The camera head plugs into a socket on its carrier; design that socket, 200 a year. Datum: the carrier's front face on the head's axis; z forward, angles from the left, upward.

- Carrier: bore 28 x 22 deep; M4 threads on a 46 mm circle at 0, 90, 180, 270°; O-ring 31 x 1.5 in its face.
- The head's plug: 23.94 mm from z -6.5 to -0.4, with an O-ring at z -3 that stands 24.7 mm before squeezing; 25.44 mm from 1.7 to 9, where its 34 mm body begins. A groove 4.2 wide at z 4.5, 23.5 mm across, is for locking.
- A 5 mm pin on the head, 20 mm off axis at 225°, sets its angle and takes 2.2 N m.
- Electrical insert: flange 21.5 x 1.5 seated at z -11.5, body 12.5 x 5 behind it, two M2 screws 8.6 mm off axis at 90 and 240°.

A snag puts 92 N on the lens, 175 mm ahead. The head must come off with hand tools, in sewage.

I turn the collar from stainless 304: it is round, wet, and its threads are used at every head change.

A spigot of 27.96 mm goes 16 deep into the carrier, and a 58 mm flange takes four countersunk M4 screws. The snag makes 92 × 175 = 16 N m. Prying about the flange's edge, the far screw alone would hold it with 16,000 / 52 = 310 N.

The flange is 9 mm thick, so two radial M4 set screws fit in its middle and enter the plug's groove. Their threads open into the bore and could cut the plug's O-ring as it goes past. So the bore is 25.5 mm there, wider than the ring's 24.7, and tapers to 24 just before the ring's place.

The pin's hole goes through the flange; 2.2 N m is 110 N on it. At the bottom a 4.5 mm floor carries the insert's M2 threads round a 12.6 mm hole for its body.

The part in CadQuery (millimetres):

```python
"""Collar."""

from math import cos, hypot, radians, sin
import cadquery as cq

CLEAR = {4: 4.5}
SINK = 2.24  # ISO 10642 head, in diameters
EDGE = 0.5
COLLAR_D = 58
COLLAR_T = 9
COLLAR_PCD = 46
COLLAR_SPIGOT = (28, 16)
PLUG_D = 24
PLUG_L = 15.5
LOCK_X = 4.5
MOUTH_D, MOUTH_RAMP = 25.5, (-0.6, 1.5)  # the plug's O-ring passes the lock screws' holes unsqueezed
INSERT_FLANGE = (21.5, 1.5)
INSERT_GAP = 2
INSERT_SCREW_R = 8.6
INSERT_ANGLES = (0, 150)
CLOCK_PIN, CLOCK_R, CLOCK_ANGLE = (5, 24), 20, 225
CONNECTOR_D = 12.5
COLLAR_SCREW, SOCKET_SCREW, LOCK_SCREW = 4, 2, 4


def polar(r, angle):
    return r * cos(radians(angle)), r * sin(radians(angle))


CLOCK_AT = polar(CLOCK_R, CLOCK_ANGLE)
PLUG_END, LOCK_ANGLE = COLLAR_T - PLUG_L, 135
SOCKET_FLOOR = PLUG_END - 2 * INSERT_FLANGE[1] - INSERT_GAP
SOCKET_SCREWS = [polar(INSERT_SCREW_R, a + 90) for a in INSERT_ANGLES]

collar_r = COLLAR_D / 2
spigot_r = (COLLAR_SPIGOT[0] - 0.04) / 2
spigot_end = -COLLAR_SPIGOT[1]
connector_r = (CONNECTOR_D + 0.1) / 2
plug_r, mouth_r = PLUG_D / 2, MOUTH_D / 2
ramp_r, ramp_z = mouth_r - plug_r, MOUTH_RAMP[1] - MOUTH_RAMP[0]
ramp_edge = EDGE / hypot(ramp_r, ramp_z)

# The turned outline, with its outer corners chamfered
collar = (
    cq.Workplane("XZ")
    .polyline([
        (spigot_r - EDGE, spigot_end),
        (spigot_r, spigot_end + EDGE),
        (spigot_r, 0),
        (collar_r - EDGE, 0),
        (collar_r, EDGE),
        (collar_r, COLLAR_T - EDGE),
        (collar_r - EDGE, COLLAR_T),
        (mouth_r + EDGE, COLLAR_T),
        (mouth_r, COLLAR_T - EDGE),
        (mouth_r, MOUTH_RAMP[1]),
        (plug_r + ramp_r * ramp_edge, MOUTH_RAMP[0] + ramp_z * ramp_edge),
        (plug_r, MOUTH_RAMP[0] - EDGE),
        (plug_r, SOCKET_FLOOR),
        (connector_r + EDGE, SOCKET_FLOOR),
        (connector_r, SOCKET_FLOOR - EDGE),
        (connector_r, spigot_end + EDGE),
        (connector_r + EDGE, spigot_end),
    ])
    .close()
    .revolve(360, (0, 0, 0), (0, 1, 0))
)

# Collar screws and clocking pin
top = cq.Workplane("XY", origin=(0, 0, COLLAR_T))
pin_d = CLOCK_PIN[0] + 0.03
collar = (
    collar.copyWorkplane(top)
    .polarArray(COLLAR_PCD / 2, 0, 360, 4)
    .cskHole(CLEAR[COLLAR_SCREW], SINK * COLLAR_SCREW, 90)
    .copyWorkplane(top)
    .pushPoints([CLOCK_AT])
    .cskHole(pin_d, pin_d + 0.6, 90)
)

# Socket screws, through the socket's floor
socket_holes = (
    cq.Workplane("XY", origin=(0, 0, spigot_end))
    .pushPoints(SOCKET_SCREWS)
    .circle(SOCKET_SCREW / 2)
    .extrude(SOCKET_FLOOR - spigot_end + 1)
)

# Lock screws, opposite each other on one line across the collar
lock_holes = (
    cq.Workplane(cq.Plane(origin=(*polar(-COLLAR_D, LOCK_ANGLE), LOCK_X), xDir=(0, 0, 1), normal=(*polar(1, LOCK_ANGLE), 0)))
    .circle(LOCK_SCREW / 2)
    .extrude(2 * COLLAR_D)
)

result = collar.cut(socket_holes).cut(lock_holes)
```
